The wearer of a prosthetic hand changes grips by pressing a small switch under the hand's back cover, and this part closes the cover over that switch and passes the press on. It is bonded into a drop-shaped recess whose flat floor has a round end of 9.4 mm radius and a tail end of 3.2 mm radius, 27 mm apart between centres, with sides that flare outward at 45 degrees; a 9 mm hole goes through the floor at the round end's centre, and the switch's top lies 4 mm below the floor there, tilted 5.5 degrees to it. It meets crumbs, splashes and skin, must be found by touch, and 300 are needed a year.

One soft piece can be button, spring and seal together, so I mould it in EPDM, parted at its flat underside.

The outline follows the recess with a gap of 0.4 mm. Above a 1 mm straight edge the crown rises to about 4 mm over the switch and falls to about 2 mm at the tail, so a finger finds the right end without looking.

A ring-shaped hollow, 11 mm across at the underside and 2.2 mm deep, surrounds the stem. It leaves about 1.8 mm of rubber as a membrane that gives when pressed. The hollow is wider than the 9 mm hole, so the bond begins outside the part that moves.

The stem is 3 mm thick and reaches 3.7 mm below the underside. With the tilt, its nearest edge stops about 0.2 mm above the switch, so the button doesn't hold it down.

The part in FreeCAD (millimetres):

```python
"""Program button."""

import math
import FreeCAD as App
import Part
from FreeCAD import Vector

KNUCKLE_Z = 2
FOOT_Z = -11.8
TRAY_TOP = KNUCKLE_Z + FOOT_Z
STANDOFF_L = 21
BOARD_T = 1
BOARD_Z = TRAY_TOP + STANDOFF_L
DROP_AT = (51, 0, 18.2)
DROP_R = 9
DROP_TAIL = (-27, 2.8)


def polar(r, angle, origin=(0, 0)):
    return Vector(origin[0] + r * math.cos(math.radians(angle)), origin[1] + r * math.sin(math.radians(angle)), 0)


def heading(a, b):
    return math.degrees(math.atan2(b[1] - a[1], b[0] - a[0]))


def lever(a, ra, b, rb):
    """The outline of two circles joined by their tangents."""
    way, spread = heading(a, b), math.degrees(math.acos((ra - rb) / math.dist(a, b)))
    p, q, r, s = polar(ra, way + spread, a), polar(ra, way - spread, a), polar(rb, way - spread, b), polar(rb, way + spread, b)
    return Part.Wire([Part.Arc(p, polar(ra, way + 180, a), q).toShape(), Part.LineSegment(q, r).toShape(),
                      Part.Arc(r, polar(rb, way, b), s).toShape(), Part.LineSegment(s, p).toShape()])


def drop_outline(grow):
    return lever((0, 0), DROP_R + grow, (DROP_TAIL[0], 0), DROP_TAIL[1] + grow)


KEY_TOP = BOARD_Z + BOARD_T + 2  # top of the program switch on the board

button = Part.Face(drop_outline(0)).extrude(Vector(0, 0, 1))

sections = []
for grow, z, lean in ((0, 1, 0), (-0.9, 2.7, -2.2), (-2.6, 4, -4.4)):
    section = lever((0, 0), DROP_R + 1.8 * grow, (DROP_TAIL[0], 0), DROP_TAIL[1] + 0.8 * grow)
    section.Placement = App.Placement(Vector(0, 0, z), App.Rotation(Vector(0, 1, 0), lean))
    sections.append(section)
button = button.fuse(Part.makeLoft(sections, True, False))

# membrane round the stem
membrane = Part.makeCone(11 / 2, 8 / 2, 2.2).cut(Part.makeCylinder(3 / 2, 2.2))
button = button.cut(membrane)

stem_l = DROP_AT[2] - KEY_TOP - 0.3
button = button.fuse(Part.makeCone(2.6 / 2, 3 / 2, stem_l, Vector(0, 0, -stem_l)))

result = button
Part.show(result)
```
